This part closes the outlet side of a ball valve, holds one seat against the ball and carries the riser. Measure everything downstream from the ball's centre, in mm.

The housing has an M16 x 1 internal thread from 4.4 to its flat end face at 10.9. The seat is PTFE, 12.05 across and 2.4 thick; its back must rest at 7.4, within 0.02, once the part is home. The riser is a 9.53 tube that enters at least 6, held by a 9/16-24 UNEF nut and a loose sleeve that closes in a 25° (per side) cone at the mouth, 22.6 out. The nut's open end can come as near as 15.1.

The part is tightened with 20 N m on the assembly line, with high-strength anaerobic sealant on its unplated M16 thread to seal and lock it, and must not block a 6.5 mm passage. Water at 8.6 bar, 70 °C. The outside is in view. We need 300,000 a year.

The seat's place must not depend on how hard the part is tightened, so an 18 mm collar, 1.4 mm long, bottoms on the housing's face. The pocket's floor is then one turned depth, 3.5 mm from the collar's face. A relief 14.6 mm across and 1.5 mm wide lets the M16 thread run out before the collar.

To take 20 N m without a long outside hexagon, I broach a blind socket 8.1 mm across flats for an 8 mm key, inside the outlet. An 8.2 mm pilot below it takes the chips, and its floor leaves 1.2 mm of brass behind the seat. From there the passage is 7 mm.

The hexagon's corners, 9.35 mm across, fit inside the 9.7 mm tube socket, so the tube still bottoms on the ledge between them, 8 mm in. The part is turned from round CW617N bar and chromed outside, except on the M16 thread, which stays bare for the sealant that seals and locks it.

The model, in FreeCAD:

```python
"""End piece."""

import FreeCAD as App
import Part
from FreeCAD import Vector
from math import cos, radians, sin, tan

INCH = 25.4
WATERWAY = 7
EDGE = 0.3  # broken edges
OUTLET_THREAD, OUTLET_PITCH = 14.29, INCH / 24
OUTLET_NUT_END = 29.2
OUTLET_SOCKET, OUTLET_SOCKET_DEPTH = 9.7, 8
OUTLET_SLEEVE_LENGTH = 6
NUT_LAND, NUT_PLAY = 1.5, 0.1  # the nut's flange, and its play round the tube
CONE_ANGLE, CONE_DEPTH = 25, 2  # the cones in port and nut that close the sleeve's lips on the tube
SLEEVE_LIP = 0.3
LEAD_IN = 0.6  # pitches: the chamfer that starts a thread
BLOCK_END = 10.9
CHAMBER_END = 4.8
JOINT_THREAD = 16
JOINT_PITCH = 1
COLLAR_D, COLLAR_LENGTH = 18, 1.4
RELIEF_D, RELIEF_W = 14.6, 1.5
DRIVE_FLATS, DRIVE_END = 8.1, 9.2  # blind socket for the 8 mm hexagon key (ISO 2936) that screws it home
PILOT_D, PILOT_END = 8.2, 8.6  # chip room under the socket; its floor keeps the key off the seat
POCKET_D, POCKET_END = 12, 7.4


def slope(angle):
    return tan(radians(angle))


COLLAR_END = BLOCK_END + COLLAR_LENGTH
JOINT_LEAD = LEAD_IN * JOINT_PITCH
# finger tight: both lips of the sleeve touch their cones
OUTLET_SLEEVE_AT = OUTLET_NUT_END - NUT_LAND - (SLEEVE_LIP - NUT_PLAY) / slope(CONE_ANGLE) - OUTLET_SLEEVE_LENGTH
OUTLET_MOUTH = OUTLET_SLEEVE_AT + CONE_DEPTH - SLEEVE_LIP / slope(CONE_ANGLE)
OUTLET_CONE_D = OUTLET_SOCKET + 2 * CONE_DEPTH * slope(CONE_ANGLE)
OUTLET_LEAD = LEAD_IN * OUTLET_PITCH
OUTLET_FLOOR = OUTLET_MOUTH - OUTLET_SOCKET_DEPTH

# A half section through (radius, place) points, to be revolved.
section = [
    # The chamfered start of a port's thread, from its mouth.
    (OUTLET_THREAD / 2 - OUTLET_LEAD, OUTLET_MOUTH),
    (OUTLET_THREAD / 2, OUTLET_MOUTH - OUTLET_LEAD),
    # The end piece's collar, from the foot of the outlet thread.
    (OUTLET_THREAD / 2, COLLAR_END),
    (COLLAR_D / 2 - EDGE, COLLAR_END),
    (COLLAR_D / 2, COLLAR_END - EDGE),
    (COLLAR_D / 2, BLOCK_END),
    (RELIEF_D / 2, BLOCK_END),
    (RELIEF_D / 2, BLOCK_END - RELIEF_W),
    (JOINT_THREAD / 2, BLOCK_END - RELIEF_W),
    (JOINT_THREAD / 2, CHAMBER_END + JOINT_LEAD),
    (JOINT_THREAD / 2 - JOINT_LEAD, CHAMBER_END),
    (POCKET_D / 2, CHAMBER_END),
    (POCKET_D / 2, POCKET_END),
    (WATERWAY / 2, POCKET_END),
    # Tube stop, tube socket and cone of the port, up to its mouth.
    (WATERWAY / 2, OUTLET_FLOOR),
    (OUTLET_SOCKET / 2, OUTLET_FLOOR),
    (OUTLET_SOCKET / 2, OUTLET_MOUTH - CONE_DEPTH),
    (OUTLET_CONE_D / 2, OUTLET_MOUTH),
]

pilot = Part.makeCylinder(PILOT_D / 2, OUTLET_MOUTH - PILOT_END, Vector(0, 0, PILOT_END))

drive_r = DRIVE_FLATS / cos(radians(30)) / 2
corners = [
    Vector(drive_r * cos(radians(a)), drive_r * sin(radians(a)), DRIVE_END)
    for a in range(0, 360, 60)
]
drive = Part.Face(Part.makePolygon(corners + corners[:1])).extrude(Vector(0, 0, OUTLET_MOUTH - DRIVE_END))

points = [Vector(r, 0, z) for r, z in section]
profile = Part.Face(Part.makePolygon(points + points[:1]))
end_piece = profile.revolve(Vector(0, 0, 0), Vector(0, 0, 1), 360).cut(pilot).cut(drive)

result = end_piece
Part.show(result)
```
